This piece joins a mower's plastic blade disc to the motor's shaft. It turns at 2,850 rpm, clockwise seen from above, with 0.2 N m and peaks of 0.4 N m, in wet grass. The motor also brakes it.

Measure from the disc's upper face, z = 0, z upward. The shaft comes from above. It is 10 mm thick down to a shoulder at z = 12, then 8 mm down to z = −1.5, with a flat 3 mm from the axis and an M4 thread in its end. The disc is 3 mm thick, has a 14.2 mm bore, and takes three M4 screws from below at radius 12.5 mm, at 30, 150 and 270 degrees.

Above z = 2 a fixed collar leaves a radius of 19 mm; it is fitted from below, after the hub is on the shaft. Four screw heads reach down to z = 11 outside radius 11 mm. The disc must run true and never work loose. 30,000 a year.

Threads and a true bore in a small, light piece: I die-cast it in aluminium A380 with a tapered bore, 6.8 to 7.7 mm across. This is drilled to 7.8 mm and reamed to 8 mm, and the four M4 holes are drilled and tapped.

The hub is 12 mm high, so its top meets the shaft's shoulder. Its pilot reaches to z = −2, which is 0.5 mm past the shaft's end. A screw and washer in the shaft can therefore draw the hub hard against the shoulder. With this direction of turning, drag on the disc tightens that screw. Braking works to loosen it, so threadlocker goes on this screw, the set screw and the three disc screws.

Torque goes through an M4 set screw on the flat, at z = 8.5, tightened before the collar goes on. The neck is 18 mm across to give it 5 mm of thread, and still passes inside the screw heads.

The flange is 36 mm across, which leaves 1 mm to the collar, and 5 mm thick for the three disc screws. The 14 mm pilot centres the disc.

The part in CadQuery (millimetres):

```python
"""Blade hub. An end screw draws it against the shoulder of the motor's shaft; a set screw on the flat takes the torque. The disc turns clockwise from above, so that drag tightens the end screw."""

import cadquery as cq

MOTOR_SHAFT = 8
HUB_D = 36
HUB_T = 5
HUB_H = 12
HUB_SCREW_R = 12.5
HUB_SET_Z = 8.5
HUB_PILOT_L = 2

HUB_PILOT, HUB_NECK = 14, 18


def hub_blank():
    """As die-cast, with the shaft's bore cored small; z = 0 is the face on the disc."""
    return (
        cq.Workplane("XZ")
        .polyline([
            (3.4, -HUB_PILOT_L),
            (HUB_PILOT / 2 - 0.4, -HUB_PILOT_L),
            (HUB_PILOT / 2 - 0.1, 0.4 - HUB_PILOT_L),
            (HUB_PILOT / 2, 0),
            (HUB_D / 2, 0),
            (HUB_D / 2 - 0.2, HUB_T),
            (HUB_NECK / 2 + 0.9, HUB_T),
            (HUB_NECK / 2 + 0.1, HUB_T + 0.8),
            (HUB_NECK / 2 - 0.1, HUB_H),
            (3.85, HUB_H),
        ])
        .close()
        .revolve(360, (0, 0), (0, 1))
    )


bore = cq.Workplane("XY", origin=(0, 0, -HUB_PILOT_L)).circle(MOTOR_SHAFT / 2).extrude(HUB_PILOT_L + HUB_H)
screws = cq.Workplane("XY").polarArray(HUB_SCREW_R, 30, 360, 3).circle(4 / 2).extrude(HUB_T)
set_screw = cq.Workplane("XZ", origin=(0, 0, HUB_SET_Z)).circle(4 / 2).extrude(-10)  # M4 for the set screw

result = hub_blank().cut(bore).cut(screws).cut(set_screw)
```
